When a roller door closes, its curtain comes down off the coil and has to enter a guide at each side. This piece sits on the guide's top end and leads it in.

Datum: the post's face, the guide's top and the guide's midline.

- The guide's channel is 29 mm wide inside and runs from 11 to 64 mm off the post. From there to 75 mm off it narrows to a 25 mm mouth.
- The curtain is 18.9 mm thick. It may arrive 4 mm off the midline either way, and its end as close as 8 mm to the post.
- The post has an M6 thread on the midline, 50 mm up.
- An 18 mm axle leaves the post 25.5 mm behind the midline, 26 mm up.
- The side load is about 30 N, rubbing, several times a day.
- Outdoors, unlubricated. Each door has a left and a right guide: 8,000 a year.

The curtain has to be centred in two directions while it slides, so this is a funnel in PA6 nylon, which runs dry. It is moulded, with 0.6° of draft and 2.5 mm walls round the hollow ramp.

The ramp rises from 2.5 to 11.3 mm off the post over 39 mm. It ends 0.3 mm proud of the channel's floor, so nothing catches on the guide's edge.

Two flared lips centre the thickness. They stand 27.6 mm apart at the top, enough for a curtain 4 mm off line. At the bottom they close to 23 mm at the post and just over 24 mm at the mouth, inside the guide's 25 mm.

Two tongues reach 9.6 mm down against the channel's walls and locate the piece. One M6 screw holds it. The flanks are hollowed to clear the axle. The shape is symmetrical about the midline, so one mould serves left and right.

CAD program (OpenSCAD, mm):

```openscad
// Lead-in. Its back lies on the post at z = 0, and its flared lips on the guide's top at y = 0. Fits either side.

$fn = 96;

GUIDE_W = 75;
GUIDE_D = 34;
GUIDE_WALL = 2.5;
CHAMBER = 6;
BRUSH_AT = 5.5;
CHANNEL = GUIDE_W - CHAMBER - 2 * GUIDE_WALL;
// funnel on each guide
LEAD_WALL = 2.5;
LEAD_RAMP = 40;
LEAD_SCREW = 50;
LEAD_TONGUE = 10;
// the round edges of its lips
LEAD_NOSE = [13.2, 1.8];
LEAD_FLARE = [15.6, 13.5];
LEAD_R = 1.8;
DRAFT = 0.6; // of the mouldings
M6_CLEAR = 6.6;
eps = 0.01;

function polar(r, angle, about = [0, 0]) = about + r * [cos(angle), sin(angle)];

// The direction of the tangent from round a to round b.
function way(a, b) =
    atan2(b[1] - a[1], b[0] - a[0]) - asin((b[2] - a[2]) / norm([b[0] - a[0], b[1] - a[1]]));

// The line that runs anticlockwise from round to round: [x, y, radius], negative if hollow.
// A round that is smaller than the inset becomes a sharp corner.
function belt(rounds, inset = 0) =
    let (n = len(rounds))
    [
        for (i = [0 : n - 1])
            let (
                at = rounds[i],
                centre = [at[0], at[1]],
                r = at[2] - inset,
                way_in = way(rounds[(i + n - 1) % n], at),
                way_out = way(at, rounds[(i + 1) % n]),
                turn = (way_out - way_in + 540) % 360 - 180,
                steps = ceil(abs(turn) * $fn / 360)
            )
            if (at[2] > 0 && r < 0)
                polar(r / cos(turn / 2), way_in - 90 + turn / 2, centre)
            else
                for (k = [0 : steps]) polar(r, way_in - 90 + turn * k / steps, centre)
    ];

// A belt's solid from z0 to z1, with draft from z = 0 up.
module drafted_belt(rounds, inset, z0, z1) {
    bottom = belt(rounds, inset + z0 * tan(DRAFT));
    top = belt(rounds, inset + z1 * tan(DRAFT));
    n = len(bottom);
    polyhedron(
        points = [
            for (p = bottom) [p[0], p[1], z0],
            for (p = top) [p[0], p[1], z1]
        ],
        faces = [
            [for (i = [0 : n - 1]) i],
            [for (i = [0 : n - 1]) 2 * n - 1 - i],
            for (i = [0 : n - 1]) [i, n + i, n + (i + 1) % n],
            for (i = [0 : n - 1]) [i, n + (i + 1) % n, (i + 1) % n]
        ],
        convexity = 4
    );
}

// A slot's solid between the centres a and b, with draft.
module drafted_slot(a, b, r, h) {
    hull()
        for (p = [a, b])
            translate([p[0], p[1], 0])
                cylinder(h = h, r1 = r, r2 = r - h * tan(DRAFT));
}

// The ramp that leads the curtain's ends onto the channel's floor, smaller all round by inset.
module lead_cheek(inset) {
    top = GUIDE_W - CHANNEL + 0.5 - inset;
    right = [
        [LEAD_NOSE[0], LEAD_NOSE[1], 1],
        [LEAD_FLARE[0], LEAD_FLARE[1], 1],
        [22, 27, -10] // the hollow clears the roller axle
    ];
    left = [for (i = [2 : -1 : 0]) [-right[i][0], right[i][1], right[i][2]]];

    difference() {
        drafted_belt(concat(right, [[0, LEAD_SCREW, 9]], left), inset, inset > 0 ? -eps : 0, top);
        // above the ramp; an inset ramp runs on out through the back
        rotate([90, 0, 90])
            linear_extrude(height = 2 * GUIDE_D, center = true)
                polygon([
                    [0, top],
                    [LEAD_RAMP, LEAD_WALL - inset],
                    [2 * LEAD_RAMP, LEAD_WALL - 2 * inset],
                    [2 * LEAD_RAMP, top + 1],
                    [0, top + 1]
                ]);
    }
}

// A flared lip, over the guide's full width.
module lead_lip(side) {
    drafted_slot(
        [side * LEAD_NOSE[0], LEAD_NOSE[1]],
        [side * LEAD_FLARE[0], LEAD_FLARE[1]],
        LEAD_R, GUIDE_W
    );
}

// They bear on the inside of the guide's walls.
module lead_tongues() {
    for (s = [-1, 1])
        translate([s * (GUIDE_D / 2 - GUIDE_WALL - 1.5), LEAD_R, GUIDE_W - CHANNEL + 1.2])
            drafted_slot([0, -LEAD_TONGUE], [0, 0], 1.4, CHANNEL - 2 * BRUSH_AT - 2.4);
}

module screw_hole() {
    translate([0, LEAD_SCREW, -eps])
        cylinder(h = LEAD_WALL + 2 * eps, d = M6_CLEAR);
}

module funnel() {
    difference() {
        union() {
            difference() {
                lead_cheek(0);
                lead_cheek(LEAD_WALL);
            }
            lead_lip(-1);
            lead_lip(1);
            lead_tongues();
        }
        screw_hole();
    }
}

funnel();
```
